This is the main vessel of an oil diffusion pump: vacuum inside, air outside, with oil vapour condensing on its inner wall. Heights are from its foot, angles from the side outlet.

- Clear bore 400 mm.
- The foot stands on a boiler plate's rim, 10 mm below the plate's face; the top ends at 788, in a flange socket 10 deep. Rim and socket will suit the tube's outside.
- At 0°, height 122: a duct of 72 bore and 76 outside butts against the outer wall.
- At 135°, height 30: a Ø50 sight-glass boss passes through.
- At 270°, height 708.25: a copper block 106 high and 30 wide, with corners of radius 4, is brazed in flush with the bore.
- Water tubing is brazed round the outside, from height 227 up.
- One atmosphere from outside, with a margin of three against collapse; oil at 245 °C at the foot.
- 200 a year.

Collapse under outside pressure sets the least wall. With 768 mm between plate and flange, 3 mm of stainless steel 304 buckles at about 12.6 bar; 1.5 mm would go at about 2.2 bar, short of the margin of three. 2 mm would pass, at about 4.6 bar; the third millimetre helps the tube stay round while it is welded and brazed, and makes up for the openings, which these sums leave out. Stainless steel also stands hot oil, welds cleanly and takes the brazed tubing.

At 200 a year I have the sheet laser-cut, rolled and seam-welded to length. The openings are cut after rolling, since a large hole in the flat sheet would make it bend unevenly.

Each opening suits its joint. The duct's is Ø72, the same as its bore, so the duct butts on the outside and no step holds oil. The sight boss gets Ø50.3, an easy fit for welding. The copper block's window is 106.2 × 30.2 mm with corners of 4.1, which leaves 0.1 mm all round for braze to creep into.

The part in CadQuery (millimetres):

```python
"""Body tube."""

import math

import cadquery as cq

HEIGHT, BORE, WALL = 880, 400, 3
BODY_D = BORE + 2 * WALL  # a wall that bears vacuum and welds
BODY_Z = 78  # the tube's foot above the pump's base, from which all levels in these constants count
PLAY = 0.3
BRAZE_PLAY = 0.1
INLET_T = 24
INLET_SOCKET = 10
INLET_Z = HEIGHT - INLET_T
CONE_Z = 200
DIFFUSER_BORE = 72
COIL_Z, COIL_PITCH, COIL_TURNS, COILS = 305, 30, 4.5, 4  # four lengths of 6 m, end to end
END_ANGLE = 15
WATER_ANGLE = 150
FLOOR = 88
OIL_DEPTH = 20
OIL_ANGLE = 135
SIGHT_D = 50
CAP_ANGLE, CAP_BOSS, CAP_CORNER = 270, (106, 30, 21.5), 4  # high, wide, thick; its face is flush with the bore
CAP_SLOTS = 3
COIL_WOUND = 360 * COIL_TURNS - 2 * END_ANGLE
COIL_RISE = COIL_PITCH * COIL_WOUND / 360
COIL_TOP = COIL_Z + COILS * COIL_RISE
CAP_BOSS_Z = COIL_TOP - COIL_PITCH * ((WATER_ANGLE - END_ANGLE - CAP_ANGLE) % 360 / 360 + (CAP_SLOTS - 1) / 2)
BODY_L = INLET_Z + INLET_SOCKET - BODY_Z


def facing(angle, z):
    """A place on the body whose own z points outward, and its x down."""
    a = math.radians(angle)
    return cq.Plane(origin=(0, 0, z), xDir=(0, 0, -1), normal=(math.cos(a), math.sin(a), 0))


result = cq.Workplane("XY").circle(BODY_D / 2).circle(BORE / 2).extrude(BODY_L)

for angle, z, d in ((0, CONE_Z, DIFFUSER_BORE), (OIL_ANGLE, FLOOR + OIL_DEPTH, SIGHT_D + PLAY)):
    result = result.cut(cq.Workplane(facing(angle, z - BODY_Z)).circle(d / 2).extrude(BODY_D))

cap_opening = (
    cq.Sketch()
    .rect(CAP_BOSS[0] + 2 * BRAZE_PLAY, CAP_BOSS[1] + 2 * BRAZE_PLAY)
    .vertices()
    .fillet(CAP_CORNER + BRAZE_PLAY)
)
result = result.cut(
    cq.Workplane(facing(CAP_ANGLE, CAP_BOSS_Z - BODY_Z)).placeSketch(cap_opening).extrude(BODY_D)
)
```
